Please design the link between the shoulder and elbow of a six-axis arm. The axes are parallel, 250 mm apart. Measure from the shoulder axis and the mid-plane.

- Room: forks 132 wide; 80 beside the shoulder axis; radius 73 about the elbow axis.
- Shoulder reducer: output face 33.5 to the near side, with a 40 recess and twelve M4 threads on 57. Its 115 flange lies 45.5 to 54.5 out.
- Elbow reducer: seats 15.5 to the near side, body 74, twelve M3 on 84.
- Elbow motor: 40 square, 116.3 from the elbow axis, passing through the link. Its plate seats 33 to the near side, with M4 at 22 x 52.
- Bearing caps: 119 spigots, 57 out, far side at the shoulder and near side at the elbow. Each is held by four M3 and a 5 mm dowel on 127.5.

Peak torque is 157 N m. In an overrun, a 30 mm buffer strikes a flank 27 to the near side with about 9 kN, on a line that passes 55 from the shoulder axis. Covers and harness clips screw on. We need 30 a year, without costly tooling.

A solid block for this link would weigh 17 kg, so I cast it in A356 sand. A rim stands round a single web, with pockets open to both sides. The pattern draws without cores, at 1.2° draft, and milling is from two faces.

The web is 7 mm thick and lies 24 to 31 mm to the near side, so the buffers strike in line with it and don't bend the rim. It also passes close to both reducer seats, which need only short bosses. The shoulder boss is 11 mm thick under its twelve screws; 157 N m puts about 460 N on each.

The ends are 140 mm across and the waist 98. The rim is 114 mm deep, and about 6 mm thick at the edge of the waist. At peak torque, stress there stays under 3 N/mm². In an overrun, 9 kN at 55 mm makes about 500 N m; on a section modulus of 75 cm³ that is about 7 N/mm², which A356 still bears easily.

A 48 x 43 mm window lets the motor through, with a milled pad on each side for its plate. At the shoulder, the near rim is bored to 119 mm, 14 deep, to clear the reducer's flange. Two cast posts carry the harness clips.

CAD program (build123d, mm):

```python
"""Upper arm."""

import math
from collections import namedtuple
from build123d import *

UPPER_ARM = 250
DRAFT = 1.2
HEAD_R, WAIST = 70, 49  # upper arm: radius of its ends, half of its waist
DOWN = (Align.CENTER, Align.CENTER, Align.MAX)
X, Y, Z = Vector(1, 0, 0), Vector(0, 1, 0), Vector(0, 0, 1)
FLIP = Rot(180, 0, 0)
SLOPE = math.tan(math.radians(DRAFT))
PITCH = {3: 0.5, 4: 0.7, 5: 0.8, 6: 1, 8: 1.25, 10: 1.5}
TAP_DRILL = {3: 2.5, 4: 3.3, 5: 4.2, 6: 5, 8: 6.8}
CLEAR = {3: 3.4, 4: 4.5, 5: 5.5, 6: 6.6, 8: 9, 10: 12}
LEAD = 0.5  # lead-in of bores and spigots
FIT = 0.02
TIGHT = 0.01
CAST_R = 3  # inside corners of the castings


def at(point, normal, along=None):
    """A place on a face: z stands out of it."""
    return Location(Plane(point, x_dir=along or (Y if abs(Vector(normal).X) > 0.9 else X), z_dir=normal))


def ring(place, circle, count, z=0, start=0):
    return [place * Rot(0, 0, start + 360 * k / count) * Pos(circle / 2, 0, z) for k in range(count)]


def grid(place, dx, dy, z=0):
    return [place * Pos(i * dx / 2, j * dy / 2, z) for i, j in ((1, 1), (-1, 1), (-1, -1), (1, -1))]


def polar(r, angle, y=0):
    """A point of the side view, at an angle from +x toward +z."""
    return Vector(r * math.cos(math.radians(angle)), y, r * math.sin(math.radians(angle)))


Unit = namedtuple("Unit", "flange thick circle count screw body depth face bore shaft out out_circle out_count out_screw end end_d end_circle")
UNIT_25 = Unit(115, 9, 102, 12, 4, 90, 27.5, 21, 29, 35, 76, 57, 12, 4, -33.5, 42, 35.5)  # hollow strain wave reducers; z = 0 is the flange's seat
UNIT_20 = Unit(95, 8, 84, 12, 3, 74, 25.5, 19, 21, 26, 62, 46, 8, 4, -31.5, 34, 27.5)
OUT_RECESS = 2.5
OUT_SPIGOT = 1.5
OUT_GRIP = 11
BELT_PITCH = 3
PULLEY_HUB, PULLEY_FLANGE, PULLEY_FACE = 7.5, 1.2, 10.3  # motor pulleys
PULLEY_MID = PULLEY_HUB + PULLEY_FLANGE + PULLEY_FACE / 2
DRIVEN_RECESS = 3
BELT_OUT = 17  # from a motor's flange to the middle of its belt
PLATE_L = 42
PLATE_T = 4
PLATE_SLOTS = (22, 52)
WINDOW_L, WINDOW_W, WINDOW_R = 48, 43, 5.5  # where a motor passes a wall
LINED_T = 2
CLIP_SIZES = {15: 16, 13: 15, 11: 14, 9: 13, 2: 6}  # leads in a bundle: the clip that squeezes it
BASE_BUNDLE, ARM_BUNDLE, ELBOW_BUNDLE, J4_BUNDLE, WRIST_BUNDLE = CLIP_SIZES.values()
Belt = namedtuple("Belt", "teeth driven driver")
J3_BELT = Belt(121, 56, 30)


def clipped(d):
    """The middle of a bundle over the face that its clip is on."""
    return LINED_T + d / 2


def clip_screw(d):
    """From the middle of a P-clip to its screw."""
    return Pos(d / 2 + 8, 0, 0)


def pitch_r(teeth):
    return teeth * BELT_PITCH / (2 * math.pi)


def span(belt):
    """The distance between the pulleys' axes, and the slant of the runs."""
    r1, r2, centres = pitch_r(belt.driven), pitch_r(belt.driver), belt.teeth * BELT_PITCH / 3
    for _ in range(30):
        slant = math.asin((r1 - r2) / centres)
        centres = (belt.teeth * BELT_PITCH - r1 * (math.pi + 2 * slant) - r2 * (math.pi - 2 * slant)) / (2 * math.cos(slant))
    return centres, slant


Stage = namedtuple("Stage", "belt motor plate driver driven rotor")


def stage(axis, belt, z, way, out=BELT_OUT):
    """The places of a belt drive that lies at z on a reducer's axis, with its motor toward +x and the shaft pointing that way along z. The pulleys are turned into mesh."""
    centres, slant = span(belt)
    turn, run = FLIP if way < 0 else Location(), centres * math.cos(slant)
    driven = math.degrees(math.pi / 2 - slant + BELT_PITCH / 2 / pitch_r(belt.driven))
    driver = math.degrees(math.pi / 2 - slant - (BELT_PITCH / 2 - run) % BELT_PITCH / pitch_r(belt.driver))
    motor = axis * Pos(centres, 0, z - way * out) * turn
    pulley = axis * Pos(centres, 0, z) * Rot(0, 0, driver) * turn
    return Stage(axis * Pos(0, 0, z), motor, motor * Pos(0, 0, PLATE_T), pulley * Pos(0, 0, -PULLEY_MID), axis * Rot(0, 0, driven), pulley * Pos(0, 0, -out))


CHEEK_OUT = 74
J2_SEAT = -CHEEK_OUT - BELT_OUT + DRIVEN_RECESS - UNIT_25.end
RIM_Y = 57
ARM_PARTING = -26
WEB = (-31, -24)
POCKET_R, POCKET_WAIST, RIM_BORE, RIM_RELIEF = 57.5, 41.5, 119, 14
J2_OUT = at((0, J2_SEAT, 0), Y, Z)
J3_SEAT = -15.5
J3_UNIT = at((0, J3_SEAT, UPPER_ARM), Y, -Z)
J3_DRIVE = stage(J3_UNIT, J3_BELT, UNIT_20.end - DRIVEN_RECESS, -1)
CAP_SPIGOT = 1.5
CAP_CIRCLE = 127.5
CAP_DOWEL = Rot(0, 0, 112) * Pos(CAP_CIRCLE / 2, 0, 0)
CAP_DOWEL_IN = 10
CAPS = [at((0, RIM_Y, 0), Y, Z), at((0, -RIM_Y, UPPER_ARM), -Y, -Z)]  # J2, J3
END_COVER_SCREWS, RING_COVER_SCREWS = ([(x, UPPER_ARM / 2 + z) for x in (-47, 47)] for z in (-46, 46))
HATCH_SCREWS = [(x, UPPER_ARM / 2 + z) for x in (-45, 45) for z in (-22, 22)]
HARNESS_Y, HARNESS_ENTRY = 45, 17  # the harness runs straight to the axis of J3, at this angle beside the motor
ARM_CLIPS = [at((30, 18, 84), Y, -X), at(Z * UPPER_ARM + polar(68, HARNESS_ENTRY - 90, HARNESS_Y - clipped(ELBOW_BUNDLE)), Y, polar(-1, HARNESS_ENTRY))]
ARM_POSTS = [(ARM_CLIPS[0] * Pos(15, 0, 0), (40, 10, 4)), (ARM_CLIPS[1] * Pos(9, 0, 0), (28, 10, 4))]
ARM_LUG = ARM_CLIPS[0] * Pos(30, 0, 0) * Rot(0, 0, 90)


def dogbone(y, inset=0, head=HEAD_R, waist=WAIST):
    """The upper arm's outline at y: two round ends, joined by hollow arcs."""
    half = UPPER_ARM / 2
    hollow = (half ** 2 + waist ** 2 - head ** 2) / (2 * (head - waist))
    r = head - inset
    x, z = r * (hollow + waist) / (hollow + head), r * half / (hollow + head)
    points = [(x, z), (waist - inset, half), (x, UPPER_ARM - z), (0, UPPER_ARM + r), (-x, UPPER_ARM - z), (inset - waist, half), (-x, z), (0, -r), (x, z)]
    return Wire([Edge.make_three_point_arc(*[(u, y, v) for u, v in points[k:k + 3]]) for k in (0, 2, 4, 6)])


def turned(profile):
    """The half section of a round piece from its corners (radius, z); a third number chamfers that corner."""
    return Face(Wire.make_polygon([(r, 0, z) for r, z in chamfered(profile)]))


def chamfered(profile):
    points = []
    for k, (r, z, *chamfer_size) in enumerate(profile):
        for q in (profile[k - 1], profile[(k + 1) % len(profile)]) if chamfer_size else ():
            part = chamfer_size[0] / math.dist((r, z), q[:2])
            points.append((r + (q[0] - r) * part, z + (q[1] - z) * part))
        points += [] if chamfer_size else [(r, z)]
    return points


def holes(places, d, depth):
    """Plain holes, down from each place."""
    with Locations(*places):
        Cylinder(d / 2, depth, align=DOWN, mode=Mode.SUBTRACT)


def tapped(places, d, depth):
    """Blind threads, with the core hole three pitches deeper."""
    holes(places, d, depth)
    holes(places, TAP_DRILL[d], depth + 3 * PITCH[d])


def seat(place, d, depth):
    """A fitting bore with its lead-in."""
    add(place * Solid.revolve(turned([(0, 0), (d / 2 + LEAD, 0), (d / 2, -LEAD), (d / 2, -depth), (0, -depth)]), 360, Axis.Z), mode=Mode.SUBTRACT)


def spigot_profile(unit):
    """The spigot that centres a link on a reducer's output; z = 0 lies on the output, which is below."""
    inner, outer = unit.shaft / 2 + 0.5, unit.shaft / 2 + OUT_RECESS - FIT
    return [(inner, -OUT_SPIGOT), (outer, -OUT_SPIGOT, LEAD), (outer, 0)]


def spigot(place, unit):
    """That spigot on a face, and the room of the shaft's end within it."""
    add(place * FLIP * Solid.revolve(turned([*spigot_profile(unit), (unit.shaft / 2 + 0.5, 0)]), 360, Axis.Z))
    holes([place], unit.shaft + 1, OUT_SPIGOT)


def pad(place, d, height):
    """A round cast boss that ends at the place, and widens toward its root."""
    with Locations(place):
        Cone(d / 2 + height * SLOPE, d / 2, height, align=DOWN)


def drafted(place, length, width, radius, height):
    """A cast block that ends at the place, and widens toward its root."""
    return Solid.make_loft([place * Pos(0, 0, -drop) * rounded(length + 2 * drop * SLOPE, width + 2 * drop * SLOPE, radius + drop * SLOPE) for drop in (0, height)], ruled=True)


def eased(room, way, radius=CAST_R):
    """A cast block or hollow with the corners rounded at the end that faces that way."""
    return room.fillet(radius, room.faces().sort_by(Axis((0, 0, 0), way))[-1].edges())


def rounded(length, width, radius):
    outline = Face.make_rect(length, width)
    return outline.fillet_2d(radius, outline.vertices()).outer_wire()


def prism(place, outline, depth):
    """What a cutter takes out, down from the place."""
    return place * Solid.extrude(Face(outline), (0, 0, -depth))


CAP_SCREWS = [Rot(0, 0, a) * Pos(CAP_CIRCLE / 2, 0, 0) for a in (80, 145, 215, 280)]


def cover_screws(spots, y):
    return [at((x, y, z), Y * math.copysign(1, y)) for x, z in spots]


J2_FACE, J2_BACK = J2_OUT * Pos(0, 0, UNIT_25.face) * FLIP, J2_OUT * Pos(0, 0, UNIT_25.face + OUT_GRIP)
J3_PADS = [J3_DRIVE.motor * Pos(0, way * (PLATE_SLOTS[1] / 2 + 1), 0) for way in (1, -1)]


def upper_arm_body(stock=0):
    """The casting: a rim round a web, with stock on the faces that are machined."""
    face = RIM_Y + stock
    with BuildPart() as arm:
        for y in (face, -face):
            loft([Face(dogbone(ARM_PARTING)), Face(dogbone(y, abs(y - ARM_PARTING) * SLOPE))], ruled=True)
        for way, floor in zip((-1, 1), WEB):
            add(eased(Solid.make_loft([dogbone(y, (RIM_Y - way * y) * SLOPE, POCKET_R, POCKET_WAIST) for y in (floor, way * face)], ruled=True), Y * -way), mode=Mode.SUBTRACT)
        proud = stock + OUT_SPIGOT * bool(stock)  # the spigot is milled from the boss
        pad(J2_FACE * Pos(0, 0, proud), UNIT_25.out + 10, 4 + proud)
        pad(J2_BACK * Pos(0, 0, stock), UNIT_25.out_circle + 14, 3 + stock)
        pad(J3_UNIT * Pos(0, 0, stock), UNIT_20.flange + 3, 10 + stock)
        for place in J3_PADS:
            add(drafted(place * Pos(0, 0, stock), PLATE_L, 14, 4, 4 + stock))
        for place, size in ARM_POSTS:
            add(drafted(place * Pos(0, 0, stock), *size, place.position.Y - WEB[1] + 1 + stock))
    return arm.part


with BuildPart() as arm:
    add(upper_arm_body())
    spigot(J2_FACE, UNIT_25)
    holes([J2_BACK], UNIT_25.shaft + 1, OUT_GRIP)
    holes(ring(J2_BACK, UNIT_25.out_circle, UNIT_25.out_count), CLEAR[4], OUT_GRIP)
    holes([at((0, -RIM_Y, 0), -Y)], RIM_BORE, RIM_RELIEF)  # room for the reducer's flange
    seat(J3_UNIT, UNIT_20.body, J3_SEAT - WEB[0])
    tapped(ring(J3_UNIT, UNIT_20.circle, UNIT_20.count), 3, 10)
    add(prism(J3_DRIVE.motor, rounded(WINDOW_L, WINDOW_W, WINDOW_R), 10), mode=Mode.SUBTRACT)
    holes(grid(J3_DRIVE.motor, *PLATE_SLOTS), 4, 10)
    tapped([ARM_CLIPS[0] * clip_screw(ARM_BUNDLE), ARM_CLIPS[1] * clip_screw(ELBOW_BUNDLE), ARM_LUG], 4, 9)
    for cap in CAPS:
        seat(cap, RIM_BORE, CAP_SPIGOT + 0.5)
        tapped([cap * p for p in CAP_SCREWS], 3, 8)
        holes([cap * CAP_DOWEL], 5 - 2 * TIGHT, CAP_DOWEL_IN)
    for y in (RIM_Y, -RIM_Y):
        tapped(cover_screws(END_COVER_SCREWS + HATCH_SCREWS + RING_COVER_SCREWS, y), 3, 8)

result = arm.part
```
